When the robot's base axis overruns at full speed, a rib under the turret hits an upright steel pin, which bends and takes the energy. This part holds that pin and has to come off, bent pin and all, from outside the base.

It sits in a level groove in the cast base, 29 mm high and about 4 mm deep. Datum: groove floor, mid-height. The pin's axis is 12 mm out from the floor. Two M10 threads lie at mid-height, 24 mm to each side of it. The pin is 16 mm m6, 70 mm long, and stands 42 mm above the groove's upper flank. Up to 9 kN acts on it about 34 mm above that flank, mostly along the groove, from either side. The holder must survive for reuse. It lives in workshop dust and splashes. Make 800 a year.

The pin is meant to yield and its holder is not. With 28 mm of pin held, the peak pressure in the hole is about 9,000 / (16 × 28) × (4 + 6 × 34 / 28) = 230 MPa. That is close to the yield of 6061 and about half that of 7075-T6, so I choose 7075.

A plain block 72 × 28.9 × 24 mm is milled from flat bar. Its height leaves 0.1 mm of play in the groove, whose flanks then take the tilting moment near the ends of its 72 mm length. The groove is open at its ends, so the clamping force of the two M10 screws holds the block against the push along it.

The pin hole is reamed 0.02 mm under size through the whole height, for a press fit. It lies midway in the 24 mm thickness, with 4 mm of metal to each face and 10.5 mm to each screw hole, the direction of most of the load. A 0.5 mm chamfer round the back helps it enter the groove. Black anodising protects it.

The part in CadQuery (millimetres):

```python
"""J1 stop holder."""

import cadquery as cq

LEAD = 0.5  # lead-in chamfers
PIN_PRESS = 0.02  # off the reamed hole of an m6 pin
CLEARANCE = {3: 3.4, 4: 4.5, 5: 5.5, 6: 6.6, 8: 9, 10: 11, 12: 14}
HOLDER = (72, 29)
HOLDER_T = 24
HOLDER_SCREWS = 48
HOLDER_PLAY = 0.1
HOLDER_SCREW_M = 10
HOLDER_PIN_D = 16
HOLDER_RADIUS = 2

holder = (
    cq.Workplane("XY")
    .box(HOLDER[0], HOLDER[1] - HOLDER_PLAY, HOLDER_T, centered=(True, True, False))
    .edges("|Z")
    .fillet(HOLDER_RADIUS)
    .faces("<Z")
    .chamfer(LEAD)
    .faces(">Z")
    .workplane(origin=(0, 0, 0))
    .rarray(HOLDER_SCREWS, 1, 2, 1)
    .hole(CLEARANCE[HOLDER_SCREW_M])
    .faces("<Y")
    .workplane(origin=(0, 0, HOLDER_T / 2))
    .hole(HOLDER_PIN_D - PIN_PRESS)
)

result = holder
```
